There is an emergency stop button on each flank of the robot, and the robot passes close to rack legs. Sink the button so that nothing can catch it, yet a hand finds it at once.

- Shell: flat there, 3 mm thick, with a 52 mm round hole. Its surface is the datum.
- Button: fits a 22 mm panel hole with a nut behind. Its head is 30 mm across and stands 20.3 mm above the panel; its body goes 22 mm behind.
- Behind the shell, 60 mm is free.
- Nothing may stand more than 2 mm out of the shell.
- Somebody will hit it hard: allow for a fist.

800 a year, indoors.

The floor of the dish lies 19 mm deep. The button's head then ends 1.3 mm outside the shell, just below the dish's 1.5 mm rim, so a leg that slides along the flank rides over it.

The dish widens from 35 mm at the floor to 48 mm at the rim. That leaves 5 to 7 mm round the head for fingertips to pull it out again, and it gives the mould ample draft. The rim is 57 mm across and lies on the shell outside the 52 mm hole, so a blow goes into the shell and not into the glue.

Walls and floor are all about 2 mm, which fills and cools evenly. The floor's 22.5 mm hole is moulded in. It is ABS, coloured yellow right through, so scratches don't show and no paint is needed.

The model, in FreeCAD:

```python
"""Stop dish."""

import FreeCAD as App
import Part
from FreeCAD import Vector

DISH_D = 57
DISH_HOLE = 52
DISH_DEPTH = 19
BUTTON_HOLE = 22.5


def turned(*profile):
    """Revolves a closed outline of (radius, z) about Z."""
    points = [Vector(r, 0, z) for r, z in profile]
    half = Part.Face(Part.makePolygon(points + points[:1]))
    return half.revolve(Vector(0, 0, 0), Vector(0, 0, 1), 360)


def dish_outside():
    return [(0, -DISH_DEPTH - 2), (19, -DISH_DEPTH - 2), (DISH_HOLE / 2 - 0.3, 0)]


piece = turned(
    *dish_outside(),
    (DISH_D / 2, 0),
    (DISH_D / 2 - 0.3, 1.5),
    (DISH_HOLE / 2 - 1.9, 1.5),
    (17.5, -DISH_DEPTH),
    (0, -DISH_DEPTH),
)
piece = piece.cut(Part.makeCylinder(BUTTON_HOLE / 2, 1000, Vector(0, 0, -500)))

result = piece
Part.show(result)
```
